- Two of these clamp a diamond blade on a saw spindle, one on each side.
- Blades: 350 to 625 mm in diameter, 4 mm thick, bore 50 mm.
- Datum: the blade's inner face, on the spindle axis.
- The shaft is 49.96 mm in diameter, with a shoulder 25 mm behind the datum. A key 14 mm wide stands 3.5 mm proud and ends short of the blade.
- In front, an M48 x 2 nut, 65 mm across flats, presses the stack together.
- Torque: 72 N m steady, 140 N m peak, also when braking.
- At least 180 mm of a 625 mm blade must stay free for cutting.
- Cooling water and grit; blades are changed often.
- 50 a year.

A thin blade runs true only if it is gripped far out. The usual rule is a third of its diameter, 208 mm for the largest, so the flange is 210 mm. That leaves 207 mm of blade free.

The clamping face is relieved by 1.5 mm inside a diameter of about 170 mm, so only the rim grips. Torque enters through the keyed inner flange. At a mean radius of 95 mm and a friction of 0.12, the nut needs about 12 kN to hold 140 N m. That leaves nothing in hand, and a blade that slips can turn the outer flange and the nut with it: of cutting and braking, one always works to unscrew the nut. So it is tightened to 180 N m, which gives about 25 kN at the same friction.

At the hub the flange reaches 25 mm back from the clamping face, which fills the space to the shoulder; the relief leaves 23.5 mm of steel there. The back tapers to 8 mm at the edge, where less bending remains.

C45 is turned in two chuckings, and the 14 mm keyway is broached. The outer flange doesn't need the keyway, but one part for both places saves a second drawing. Powder coating protects it, but the rim's clamping face, the bore, the keyway and the hub's back are masked and stay bare. A coat of 0.06 mm would take 0.12 mm off the bore, which has only 0.04 mm of play on the shaft, and under the clamp it would creep and slacken the nut.

The model, in build123d:

```python
"""Blade flange. Its clamping face is z = 0; it grips the blade with its rim only. The inner one is keyed; the outer, of the same make, is clamped by the nut."""

from build123d import *

FLANGE = 210
FLANGE_THICK = 25
ARBOR = 50
ARBOR_KEY = (14, ARBOR / 2 + 3.8)  # way for a 14 x 9 key: width, and reach from the axis


def level(z=0):
    """Sketch in x and y; it extrudes upward."""
    return Plane.XY.offset(z)


def outline(plane, corners):
    """A polygon; a third number rounds that corner."""
    with BuildSketch(plane) as sketch:
        Polygon(*[c[:2] for c in corners], align=None)
        for u, v, radius in (c for c in corners if len(c) == 3):
            fillet(sketch.vertices().sort_by_distance((u, v, 0))[0], radius)
    return sketch.sketch


def oblong(plane, u0, u1, v0, v1, radius=0):
    return outline(plane, [(u, v, radius) if radius else (u, v) for u, v in ((u0, v0), (u1, v0), (u1, v1), (u0, v1))])


r, bore = FLANGE / 2, ARBOR / 2
with BuildPart() as flange:
    revolve(outline(Plane.XZ, [(bore + 1, 1.5), (r - 22, 1.5), (r - 20, 0), (r - 1, 0), (r, 1), (r, 8), (45, FLANGE_THICK), (bore + 1, FLANGE_THICK), (bore, FLANGE_THICK - 1), (bore, 2.5)]), Axis.Z)
    extrude(oblong(level(), 0, ARBOR_KEY[1], -ARBOR_KEY[0] / 2, ARBOR_KEY[0] / 2), FLANGE_THICK, mode=Mode.SUBTRACT)

result = flange.part
```
